We need a rib across the bottom of a small planing boat, just ahead of a bulkhead. It keeps the 6 mm polyethylene skin from caving in when the bow slams.

Take the inside of the keel as datum. At the rib's forward face the bottom is flat for 42 mm, then rises at 32.4° each side to a chine 364 mm out and 217 mm up. Above that the sides lean out 6.6°. The keel line climbs 0.31 mm per mm going forward.

The next supports are 80 mm away on both sides, and the slam is 110 kPa. A buoyancy block 475 mm wide hangs 235 mm above the keel; stay under it. Bilge water must run aft along the keel. The rib must join the skin permanently, in salt water. Fifty a year.

The skin is polyethylene, so I rout the rib from 8 mm HDPE sheet and weld it in.

It carries 0.11 × 80 = 8.8 N/mm. One arm is about 406 mm long; held at both ends it bends with 8.8 × 406² / 12 = 121 N m. The arms are 55 mm deep, measured upright, but taper to 51 mm at the chine, where this moment acts. With the 80 mm strip of skin as a flange the section modulus there is about 4.9 cm³, which gives 25 MPa. That is about the yield stress of HDPE, so the rib as drawn is too weak. The first of `BOW_FLOOR_ARMS` must go from 55 to 80 mm, which also makes the rib 160 mm deep at the keel. That leaves 74 mm at the chine, where the section modulus becomes about 9.5 cm³ and the stress 13 MPa. The upper edge then still passes about 20 mm under the buoyancy block. The deeper rib needs a slam test.

Both arms meet at the keel, where I double the depth to 110 mm. The upper edge follows the vee, with 55 mm rounds at its inner corners, and passes well under the buoyancy block.

A half-round hole of 10 mm radius on the keel lets the water by. The outline fits the hull at the forward face. As the hull falls away going aft, a wedge opens under the 8 mm edge and becomes the weld's groove.

CAD program (CadQuery, mm):

```python
"""Bow floor 1. Its forward face fits the hull, and the wedge under its edge is the weld's groove.

In the finished part x runs across the boat, y up and z forward. The forward face is at z = 0, and the inside of the keel lies there at y = 71.
"""

import math
import cadquery as cq

WALL = 6
PAD, DEADRISE = 128, 0.40  # half width of the keel flat and slope of the bottom aft
BOW_PAD, BOW_RISE = 20, 0.64
FOREFOOT_Y, FOREFOOT_RUN, STEM_RISE, ENTRY_Y, ENTRY_RUN = -300, 1200, 412, -260, 800
CHINE_R = 15
FLOOR_T = 8
LIMBER = 20
BOW_FLOOR_Y, BOW_FLOOR_ARM, BOW_FLOOR_R = -980, 55, 55
SIDE, TOP = 369.675, 342.979  # the arm's upper corner, on the inside of the topsides
FIT = 0.1  # between plates that are welded


def bottom_height(x, y):
    s = min(max((ENTRY_Y - y) / ENTRY_RUN, 0), 1)
    ease = s * s * (3 - 2 * s)
    pad, rise = PAD + (BOW_PAD - PAD) * ease, DEADRISE + (BOW_RISE - DEADRISE) * ease
    return STEM_RISE * max((FOREFOOT_Y - y) / FOREFOOT_RUN, 0) ** 3.3 + max(x - pad, 0) * rise


def bottom_lines(y, wall):
    """Height of the keel, half width of its flat and slope of the bottom at a station, a wall inside the skin."""

    def height(x):
        slopes = bottom_height(x + 0.5, y) - bottom_height(x - 0.5, y), bottom_height(x, y + 0.5) - bottom_height(x, y - 0.5)
        return bottom_height(x, y) + wall * math.hypot(1, *slopes)

    keel, rise = height(1), (height(300) - height(135)) / 165
    return keel, 135 - (height(135) - keel) / rise, rise


# A vee from chine to chine, twice as deep over the keel as in its arms
y = BOW_FLOOR_Y - FLOOR_T / 2
keel, pad, rise = bottom_lines(y, WALL + FIT)
chine_y = TOP - BOW_FLOOR_ARM
half = [
    (pad, keel),
    (pad + (chine_y - keel) / rise, chine_y),
    (SIDE, TOP),
    (pad + BOW_FLOOR_ARM / BOW_RISE, keel + 2 * BOW_FLOOR_ARM),
]
floor = (
    cq.Workplane("XY")
    .polyline(half + [(-px, py) for px, py in reversed(half)])
    .close()
    .extrude(-FLOOR_T)
)

# Rounded corners over the keel, then at the chines
floor = floor.edges("|Z").filter(lambda e: abs(e.Center().x) < SIDE / 2).fillet(BOW_FLOOR_R)
floor = (
    floor.edges("|Z")
    .filter(lambda e: abs(e.Center().x) > SIDE / 2 and e.Center().y < TOP - 1)
    .fillet(CHINE_R - WALL + 2)
)

# A half-round hole on the keel
limber = (
    cq.Workplane("XY")
    .center(0, bottom_lines(y, WALL)[0])
    .circle(LIMBER / 2)
    .extrude(-FLOOR_T)
)

result = floor.cut(limber)
```
